Behind a toy robot's belly wall sits a small tactile switch that a child works with a finger, and this part carries the push to it. The wall has a window with round ends, 15.4 x 6.4 mm, half of it in each of two shells that close on each other from left and right. Its long sides lean 3.5 degrees for the mould, so that it is 7 mm wide at the seam. The wall is 2 mm thick and curves across the window, with an outside radius of 27.4 mm. With its inner face as datum, taken beside the window's ends and 2 mm off its long middle line, its outer face is 2.2 mm out at the window's middle, and the switch's plunger, 2 mm across and in line with the window's middle, ends 1.25 mm in. The plunger moves 0.25 mm at 2.6 N and springs back. The part must not fall out or rattle far, must never hold the switch down, and should look flush. Make 100,000 a year.

Because the window is split between two shells, the button can be trapped as they close. It needs no hinge or clip of its own.

The cap is a slot shape of 15 x 6 mm, with 0.2 mm of play at its ends and sides and a gap that grows to about 0.5 mm at the seam, and stands 0.1 mm out of the wall at its middle. Two ears, 17.6 mm from tip to tip and 1 mm thick, rest behind the wall and keep it in.

Its back ends 0.25 mm short of the plunger. That free play takes up the tolerances of the parts, so that the switch is never held down. The full stroke is then 0.5 mm.

It is moulded in ABS, 3.3 mm high. Two pockets from behind leave a 1.3 mm top, and a stem 2.4 mm wide between them that meets the plunger. The stem as drawn is nearly twice as thick as the top, so a sink mark can show over it in the middle of the cap. Before the mould is cut, the stem must come down to 0.8 mm, about 0.6 of the top, with the pockets' ends square beside it. The sides have 1 degree of draft and the top edge a 0.5 mm radius.

The part in build123d (millimetres):

```python
"""Button. z = 0 is its back, 1 mm in from the wall's inner face where the ears rest, and z points out of the wall.

BUTTON_TOP and BUTTON_BACK count from the axis of the wall's curve; x runs along the window.
"""

from build123d import *

DRAFT = 1.0
BUTTON_SIZE = (15, 6)
BUTTON_TOP = 27.5
BUTTON_BACK = 24.2
BUTTON_EARS = (17.6, 4, 1)

top = BUTTON_TOP - BUTTON_BACK
with BuildPart() as part:
    with BuildSketch():
        SlotOverall(*BUTTON_SIZE)
    extrude(amount=top, taper=DRAFT)
    fillet(part.faces().sort_by(Axis.Z)[-1].edges(), 0.5)
    with BuildSketch():  # ears behind the wall
        RectangleRounded(*BUTTON_EARS[:2], 0.8)
    extrude(amount=BUTTON_EARS[2])
    with BuildSketch():  # cored on both sides of the stem
        with GridLocations(7.4, 0, 2, 1):
            SlotOverall(5, 3.4)
    extrude(amount=top - 1.3, taper=DRAFT, mode=Mode.SUBTRACT)

result = part.part
```
